Design the bracket that brings tubes and leads to a robot's sliding carriage. A flexible conduit ends on it, and a drag chain to the lifting arm starts there.

The datum is the front one of two M5 threads in the carriage's flat side; the second is 32 mm further back. From the datum:
- The chain's guard, a sheet steel channel 58 mm long and 29 mm deep, stands 52 mm up. Its middle is 61.5 mm back, and it lies 26.7 to 55.7 mm out from the side. It is joined to the bracket for good.
- Tubes rise into the chain 61.5 mm back and 38.7 mm out. The chain's channel is 38 by 18 mm.
- The conduit's M32 gland, with a 42 mm flange, stands on the same level, 61.5 mm back and 83 mm out.

The chain weighs 0.4 kg plus its tubes. The carriage moves at 0.5 m/s and tips sideways by 90 degrees. Make 800 a year.

Everything stands on one level beside a flat face, so a bent angle does the job: a shelf on top and a leg down to the screws. Laser cutting and bending need no tooling of their own at 800 a year. I choose 3 mm S355, which also takes the guard's weld. The piece is powder coated after welding.

The screws lie forward of the load. The leg therefore runs down from the shelf's root and steps forward to its two 5.5 mm holes. The front edge of the shelf is bent down as a lip, 19 mm deep overall, which stiffens the overhang against the conduit's pull.

The shelf is 67 mm wide, enough for the 58 mm guard and its weld. It ends 26 mm beyond the gland's centre, so the 21 mm flange radius rests fully on it. The gland's hole is 32.5 mm. The tubes' window is 20 by 44 mm with 5 mm corners; a rubber grommet in it still leaves 41.6 mm for the chain's 38 mm channel.

The part in FreeCAD (millimetres):

```python
"""Chain shelf. The datum, the front M5 thread, is at (-21, 60, 65); x runs back, y out from the carriage's side and z up."""

import math
import FreeCAD as App
import Part
from FreeCAD import Vector

X = Vector(1, 0, 0)
Y = Vector(0, 1, 0)
Z = Vector(0, 0, 1)
CARRIAGE_SIDE = 60
BRACKET_XS = (-21, 11)
BRACKET_Z = 65
WINDOW = (20, 44, 5)  # width, length and corner radius of the tubes' window
LINK = 30.5
LINK_BEND = 36
CHAIN_X = 40.5
CHAIN_Y = LINK / math.sin(math.radians(LINK_BEND / 2))
SHELF_Z = 117
SHELF_T = 3
CONDUIT_Y = 143


def outline(corners):
    """A face through corners (u, v), or (u, v, radius) where they are rounded."""
    points = [Vector(c[0], c[1], 0) for c in corners]
    starts, ends, arcs = [], [], []
    for i, c in enumerate(corners):
        p = points[i]
        radius = c[2] if len(c) == 3 else 0
        if not radius:
            starts.append(p)
            ends.append(p)
            arcs.append(None)
            continue
        back = (points[i - 1] - p).normalize()
        ahead = (points[(i + 1) % len(points)] - p).normalize()
        half = back.getAngle(ahead) / 2
        setback = radius / math.tan(half)
        start, end = p + back * setback, p + ahead * setback
        middle = p + (back + ahead).normalize() * (radius / math.sin(half) - radius)
        starts.append(start)
        ends.append(end)
        arcs.append(Part.Arc(start, middle, end).toShape())
    edges = []
    for i, arc in enumerate(arcs):
        if arc is not None:
            edges.append(arc)
        edges.append(Part.LineSegment(ends[i], starts[(i + 1) % len(starts)]).toShape())
    return Part.Face(Part.Wire(edges))


def oblong(u0, u1, v0, v1, radius=0):
    return [(u0, v0, radius), (u1, v0, radius), (u1, v1, radius), (u0, v1, radius)]


def window(u, v, size):
    wide, long, radius = size
    return oblong(u - wide / 2, u + wide / 2, v - long / 2, v + long / 2, radius)


def prism(corners, plane, length):
    solid = outline(corners).extrude(Z * length)
    solid.Placement = plane
    return solid


def bend(plane, start, end, t, radius):
    """Bends sheet that lies on plane, left of the edge from start to end. Gives the bend and the next leg's plane, with x from end to start."""
    a = plane.multVec(Vector(start[0], start[1], 0))
    b = plane.multVec(Vector(end[0], end[1], 0))
    up = plane.Rotation.multVec(Z)
    along = (a - b).normalize()
    centre = b + up * (radius + t)
    section = Part.Face(Part.makePolygon([a, b, b + up * t, a + up * t, a]))
    turn = App.Rotation(along, 90)
    normal = turn.multVec(up)
    axes = App.Rotation(along, normal.cross(along), normal, "XZY")
    return section.revolve(centre, along, 90), App.Placement(centre + turn.multVec(b - centre), axes)


top = App.Placement(Vector(0, 0, SHELF_Z), App.Rotation(Y, X, -Z, "XZY"))
root, front, back, tip = CARRIAGE_SIDE + 2 * SHELF_T, 7, 74, CONDUIT_Y + 26
screws = SHELF_Z - 2 * SHELF_T - BRACKET_Z

plate = prism([(root, front), (tip, front), (tip, back, 5), (root, back)], top, SHELF_T)
leg_bend, leg = bend(top, (root, back), (root, front + 5), SHELF_T, SHELF_T)
width = back - front - 5
leg_plate = prism([(0, 0), (width, 0), (width, 14, 4), (10, screws + 10, 4), (-41, screws + 10, 4), (-41, screws - 10, 4), (0, 14, 4)], leg, SHELF_T)
lip_bend, lip = bend(top, (root + 5, front), (tip, front), SHELF_T, SHELF_T)
lip_plate = prism(oblong(0, tip - root - 5, 0, 13), lip, SHELF_T)
shelf = plate.multiFuse([leg_bend, leg_plate, lip_bend, lip_plate]).removeSplitter()

shelf = shelf.cut(Part.makeCylinder(32.5 / 2, SHELF_T, Vector(CHAIN_X, CONDUIT_Y, SHELF_Z), -Z))
shelf = shelf.cut(prism(window(CHAIN_Y, CHAIN_X, WINDOW), top, SHELF_T))  # lets the tubes into the chain
for x in BRACKET_XS:
    shelf = shelf.cut(Part.makeCylinder(5.5 / 2, SHELF_T, Vector(x, CARRIAGE_SIDE, BRACKET_Z), Y))

result = shelf
Part.show(result)
```
